The tail of a robotic mower's shell has a shallow rebate with a window in it. This part closes the window and finishes the rear. Styling wants a dark, recessed line across it that tapers toward both sides.

Rebate, seen from behind; datum on the centre line, at the lower edge. Corners before rounding, in mm: top (0, 39), (±85, 32), (±128, 18); tips (±145, 6); bottom (±135, 0), (±98, 14), (±78, 0). Their radii, in the same order: 600, 260, 60; 1; 1, 6, 8. It is 1.6 mm deep. The window leaves a ledge of about 2.5 mm or more round the edge; behind it there is room for 10 mm.

The shell's surface leans forward by 21 mm in 50 mm of height, and curves forward toward the sides: 14 mm at 95 mm from the centre, 33 mm at 125 mm and 62 mm at 146 mm. The part must continue it flush, and match the shell's silver paint.

No load but hands and weather. 30,000 a year.

The part is a skin that continues the shell's curve, so it follows the same surface and is 1.5 mm thick. In the 1.6 mm rebate this leaves 0.1 mm for adhesive on the ledge. A gap of 0.25 mm all round absorbs differences in shrinkage and paint.

ASA holds up in sunlight and takes the silver paint. Injection moulding gives the curved face and the fine tips in one piece.

The dark line is a real groove, 6 mm deep, so it shows as shadow and needs no second colour or part. It is about 5.5 mm high in the middle and thins to under 2 mm at its tips, 117 mm out. Its walls and floor are 1.5 mm like the skin, so it forms a hollow rib that passes into the window and stiffens the long, thin face.

The mould opens rearward, along the groove, so no slide is needed. The parting line runs round the rim, where the gap to the shell hides it.

The part in build123d (millimetres):

```python
"""Rear trim, where it stands on the mower: X forward from the drive axle, Y left, Z up from the ground. The brief's datum is at z = 180."""

import math
from bisect import bisect
from functools import cache
from build123d import *

RIB_DRAFT = 0.6
CREST_X, CREST_Z, CROWN_R = -185, 244.5, 440
ROOF_FALL = (5.2, 0.3, 0.11)  # drop by the 2nd, 3rd and 4th power of the decimetres from the crest
DOME_Z = 85  # nose and fenders are ellipses about this height
DOME = [(-45, 185, 185), (0, 189, 190), (45, 185, 185), (90, 173, 166), (120, 162, 149), (140, 152, 142), (160, 139, 137), (175, 128, 134), (188, 117, 131)]  # y, reach, rise
NOSE_LINE = [(0, 122), (45, 122), (88, 122), (119, 121), (135, 114), (152, 105), (170, 102), (182, 102)]  # y, z on the dome
BROW_LINE = [(0, 129), (42, 129), (80, 129), (109, 130), (126, 131), (143, 133), (160, 138), (177, 148)]
RIDGE_LINE = [(0, 139), (40, 139), (72, 140), (98, 141), (111, 146), (121, 153), (130, 162), (138, 172), (146, 185), (154, 200), (160, 214)]
FLANK = [  # band's foot, band's top, waist, shoulder crease
    (None, None, (112, 187.6, 102), (100, 185.3, 162)),
    (None, None, (92, 188.4, 108), (82, 186.4, 185)),
    ((52, 189.2, 100), (53, 189, 108), (54, 188.5, 120), (50, 186.6, 207)),
    ((-4, 189.2, 108), (-2, 188.8, 120), (2, 188.2, 135), (8, 186.6, 218)),
    ((-66, 189, 117), (-62, 188.6, 133), (-54, 187.9, 150), (-38, 186.4, 212)),
    ((-113, 188.4, 119), (-109, 187.4, 137), (-98, 186.4, 160), (-74, 185, 193)),
    ((-140, 185, 119), (-135, 180, 135), (-122, 178.5, 161), (-103, 177, 184)),
    ((-178, 181.5, 119), (-174, 176, 135), (-166, 173.5, 162), (-155, 171.5, 187)),
    ((-235, 177, 120), (-233, 171, 137), (-228, 167.5, 165), (-222, 165, 193)),
    ((-300, 169, 120), (-297, 163, 139), (-293, 158.5, 169), (-288, 155, 198)),
    ((-347, 156, 119), (-342, 150, 140), (-337, 146, 172), (-328, 141, 202)),
    ((-378, 130, 113), (-372, 128, 141), (-366, 125, 173), (-352, 122, 208)),
    ((-394, 96, 133), (-388, 96, 148), (-385, 95, 174), (-366, 92, 216)),
    ((-403, 52, 135), (-398, 52, 149), (-396, 52, 174), (-375, 50, 222)),
    ((-405, 0, 135), (-401, 0, 149), (-399, 0, 174), (-378, 0, 224)),
]
RIDGE_REAR = [(10, 162, 221), (-32, 163, 217), (-68, 161, 207), (-104, 156, 203)]
VALLEY = [(0, 0, 0), (0, 0, 0), (0, 0, 0), (155, 96, 144), (145, 102, 148), (133, 105, 153), (120, 108, 158), (105, 111, 165), (88, 114, 172), (68, 117, 180), (42, 121, 189), (10, 126, 197), (-30, 130, 203), (-68, 133, 209), (-104, 134, 216)]
ROOF_EDGE = [(173, 0), (170, 37), (162, 67), (151, 89), (142, 95), (131, 98), (118, 101), (102, 103), (85, 105), (66, 107), (40, 110), (10, 112), (-30, 114), (-68, 115), (-105, 116), (-155, 117), (-221, 117), (-284, 114), (-321, 109), (-343, 101), (-357, 82), (-365, 46), (-368, 0)]
PANEL_EDGE = [(121, 0), (119, 28), (115, 52), (109, 68), (101, 78), (91, 83), (80, 86), (68, 88), (56, 90), (43, 92), (25, 94), (2, 96), (-32, 98), (-68, 99), (-105, 99), (-155, 99), (-220, 97), (-280, 92), (-316, 87), (-338, 80), (-348, 63), (-354, 35), (-356, 0)]
SHOULDER_R, SCOOP_R, LEDGE = 170, 130, 9
NOSE_END, TAIL_START = 12, 34  # stations at which the sides meet nose and tail
TRIM_EDGE = [(0, 219, 600), (85, 212, 260), (128, 198, 60), (145, 186, 1), (135, 180, 1), (98, 194, 6), (78, 180, 8)]  # y, z, radius, seen from behind
TRIM_GROOVE = [(0, 213.5, 600), (82, 206.5, 200), (118, 195.5, 0.5), (117, 193.8, 0.5), (84, 202.4, 200), (0, 207, 600)]
TRIM_SKIN, GROOVE_DEPTH = 1.5, 6
X = Vector(1, 0, 0)
Z = Vector(0, 0, 1)
CUT = Mode.SUBTRACT


def tan(degrees):
    return math.tan(math.radians(degrees))


def inset_corners(corners, inset):
    points = [Vector(*c[:2]) for c in corners]
    hand = math.copysign(1, sum(a.cross(b).Z for a, b in zip(points, points[1:] + points[:1])))
    for k, corner in enumerate(corners):
        before, after = (points[k] - points[k - 1]).normalized(), (points[(k + 1) % len(points)] - points[k]).normalized()
        radius = corner[2] if len(corner) > 2 else 0
        radius = radius and max(radius - inset * hand * math.copysign(1, before.cross(after).Z), 0.4)
        yield points[k] + Z.cross(before + after) * (hand * inset / (1 + before.dot(after))), radius, before, after


def outline_edges(corners, z, inset):
    edges, ends = [], []
    for point, radius, before, after in inset_corners(corners, inset):
        point, leg = point + Z * z, radius * tan(before.get_angle(after) / 2)
        ends.append((point - before * leg, point + after * leg, before))
    for k, (start, end, way) in enumerate(ends):
        edges.append(Edge.make_line(ends[k - 1][1], start))
        if (end - start).length > 1e-6:
            edges.append(Edge.make_tangent_arc(start, way, end))
    return edges


def closed(faces):
    solid = Solid(Shell(faces))
    return solid if solid.volume > 0 else Solid(solid.wrapped.Reversed())


def side_face(a, b):
    """The flat or conical face between one edge of an outline and the same edge at the next level."""
    if a.geom_type == GeomType.LINE:
        return Face(Wire.make_polygon([a @ 0, a @ 1, b @ 1, b @ 0]))
    if Z.cross(a.arc_center - b.arc_center).length > 1e-7:
        return Face.make_surface_from_curves(a, b)
    return Face.revolve(Edge.make_line(a @ 0, b @ 0), math.degrees(a.length / a.radius), Axis(a.arc_center, (a % 0).cross(a % 1)))


def stack(corners, *levels):
    """A solid through one outline at several (height, inset) levels."""
    rows = [outline_edges(corners, z, inset) for z, inset in levels]
    return closed([Face(Wire(rows[0])), *(side_face(a, b) for lower, upper in zip(rows, rows[1:]) for a, b in zip(lower, upper)), Face(Wire(rows[-1]))])


def from_end(solid):
    """Stands a solid that is drawn in (y, z) with its height along the mower."""
    return Plane.YZ.location * solid


def mirrored(point):
    return Vector(point.X, -point.Y, point.Z)


def slopes(line):
    """The direction of a symmetric line at each station of its left half."""
    full, out = [mirrored(line[1]), *line, mirrored(line[-2])], []
    for a, b, c in zip(full, full[1:], full[2:]):
        p, q = (b - a).length, (c - b).length
        out.append(((b - a) * (q / p) + (c - b) * (p / q)).normalized() * (2 * p * q / (p + q)))
    return out


def faired(line):
    """The line with a further station between each two."""
    line = [Vector(p) for p in line]
    ways = slopes(line)
    return [p for k in range(len(line) - 1) for p in (line[k], (line[k] + line[k + 1]) / 2 + (ways[k] - ways[k + 1]) / 8)] + line[-1:]


def moved_in(line, inset, z=None):
    """A closed line (left half, from front to rear) set in, seen from above."""
    return [p + Z.cross(way).normalized() * inset + Z * (0 if z is None else z - p.Z) for p, way in zip(line, slopes(line))]


def line_edges(line, first=NOSE_END, last=TAIL_START):
    """A closed symmetric line as four splines: front, left, rear and right."""
    points, ways = [*line, *map(mirrored, line[-2:0:-1])], slopes(line)
    ways, n = [*ways, *(-mirrored(w) for w in ways[-2:0:-1])], len(points)
    spans = [range(a, b + 1) for a, b in ((-first, first), (first, last), (last, n - last), (n - last, n - first))]
    return [Edge.make_spline([points[k] for k in s], [ways[k] * (len(s) - 1) for k in (s[0], s[-1])], parameters=[k / (len(s) - 1) for k in range(len(s))], scale=False) for s in spans]


def band_faces(lines):
    return Shell.make_loft([Wire(line_edges(line)) for line in lines], ruled=len(lines) == 2).faces()


def arched(a, b, curvature, share=0.5):
    """A point on the arc from a to b that bows upward."""
    chord = b - a
    up = (Z - chord * (chord.Z / chord.dot(chord))).normalized()
    return a + chord * share + up * (curvature * chord.dot(chord) * share * (1 - share) / 2)


def looked_up(table, key):
    """Reads a table of (key, values...) along a smooth curve."""
    k = min(max(bisect([row[0] for row in table], key) - 1, 0), len(table) - 2)
    a, b, c, d = table[max(k - 1, 0)], table[k], table[k + 1], table[min(k + 2, len(table) - 1)]
    h, t = c[0] - b[0], (key - b[0]) / (c[0] - b[0])
    return [(1 - t) ** 2 * ((1 + 2 * t) * b[i] + t * h * (c[i] - a[i]) / (c[0] - a[0])) + t * t * ((3 - 2 * t) * c[i] + (t - 1) * h * (d[i] - b[i]) / (d[0] - b[0])) for i in range(1, len(b))]


def roof(x, y):
    u = (x - CREST_X) / 100
    return CREST_Z - sum(fall * u ** (k + 2) for k, fall in enumerate(ROOF_FALL)) - y * y / (2 * CROWN_R)


def on_roof(point, lift=0):
    return Vector(point.X, point.Y, roof(point.X, point.Y) + lift)


def dome_point(y, z):
    reach, rise = looked_up(DOME, y)
    return Vector(reach * math.sqrt(1 - ((z - DOME_Z) / rise) ** 2), y, z)


def toward_dome(point, share):
    if share <= 0:
        return point
    reach, rise = looked_up(DOME, point.Y)
    spoke = Vector(point.X, 0, point.Z - DOME_Z)
    return point + spoke * (min(share, 1) * (1 / math.hypot(spoke.X / reach, spoke.Z / rise) - 1))


@cache
def shell_bands():
    """The shell's outer faces from rim to ledge, each between two creases, with a middle line if it is curved."""
    waist = [*(dome_point(*p) for p in NOSE_LINE), *(Vector(row[2]) for row in FLANK)]
    shoulder = [*(dome_point(*p) for p in BROW_LINE), *(Vector(row[3]) for row in FLANK)]
    edge = [on_roof(Vector(p)) for p in ROOF_EDGE]
    ridge = [*(dome_point(*p) for p in RIDGE_LINE), *map(Vector, RIDGE_REAR)]
    valley = [Vector(p) if any(p) else (ridge[k] + edge[k]) / 2 for k, p in enumerate(VALLEY)]
    for line, share in ((ridge, 0.4), (valley, 0.7)):
        line += [arched(s, e, 1 / SHOULDER_R, share) for s, e in zip(shoulder[len(line):], edge[len(line):])]
    dropped = lambda line, z: [p + (q - p) * ((p.Z - z) * tan(1.5)) - Z * (p.Z - z) for p, q in zip(line, moved_in(line, -1))]
    foot, top = ([*dropped(waist, z)[:10], *(Vector(row[k]) for row in FLANK[2:])] for k, z in ((0, 92), (1, 96)))
    foot, top, waist, shoulder, ridge, valley = map(faired, (foot, top, waist, shoulder, ridge, valley))
    edge, panel = ([on_roof(p) for p in faired(line)] for line in (ROOF_EDGE, PANEL_EDGE))
    ledge = [on_roof(p) for p in moved_in(panel, LEDGE)]
    stations = range(len(edge))
    rear = [min(max((k - 24) / 6, 0), 1) for k in stations]  # the scoop fades into the shoulder
    scoop = [min(max((k - 5) / 4, 0), 1) * (1 - rear[k]) for k in stations]
    return [
        [dropped(foot, 88), foot], [foot, top], [top, waist],
        [waist, [toward_dome((waist[k] + shoulder[k]) / 2, (18 - k) / 2) for k in stations], shoulder],
        [shoulder, [toward_dome(arched(shoulder[k], ridge[k], rear[k] / SHOULDER_R), (22 - k) / 4) for k in stations], ridge],
        [ridge, [arched(ridge[k], valley[k], rear[k] / SHOULDER_R - scoop[k] / SCOOP_R) for k in stations], valley],
        [valley, [arched(valley[k], edge[k], rear[k] / SHOULDER_R) for k in stations], edge],
        [edge, [on_roof((edge[k] + ledge[k]) / 2) for k in stations], ledge],
    ]


def band_normals(band):
    """Outward normals along each line of a band."""
    a, m, b = band[0], band[1] if len(band) == 3 else [(p + q) / 2 for p, q in zip(*band)], band[-1]
    shares = (0, 0.5, 1) if len(band) == 3 else (0, 1)
    return [[way.cross((b[k] - a[k]) + (a[k] + b[k] - m[k] * 2) * (4 * t - 2)).normalized() for k, way in enumerate(slopes(line))] for line, t in zip(band, shares)]


def symmetric(half):
    """An outline seen from ahead or behind, from its left half."""
    return [*half, *((-p[0], *p[1:]) for p in reversed(half) if p[0])]


def from_behind(half, inset=0.0, at=-370):
    """A drafted prism along the mower that widens toward the rear."""
    return from_end(stack(symmetric(half), (-440, inset - (440 + at) * tan(RIB_DRAFT)), (-310, inset - (310 + at) * tan(RIB_DRAFT))))


@cache
def behind_tail(depth, band=3):
    """All that lies further in than depth behind the shell's tail."""
    lines = [[p - n * depth for p, n in zip(*row)] for row in zip(shell_bands()[band], band_normals(shell_bands()[band]))]
    return Solid.extrude(min(band_faces(lines), key=lambda face: face.center().X), X * 150)


with BuildPart() as trim:
    add((from_behind(TRIM_EDGE, 0.25) & behind_tail(0)) - behind_tail(TRIM_SKIN))
    add((from_behind(TRIM_GROOVE, -1.5) & behind_tail(0.7)) - Pos(GROOVE_DEPTH, 0, 0) * behind_tail(TRIM_SKIN))
    add(from_behind(TRIM_GROOVE) - Pos(GROOVE_DEPTH, 0, 0) * behind_tail(0), mode=CUT)

result = trim.part
```
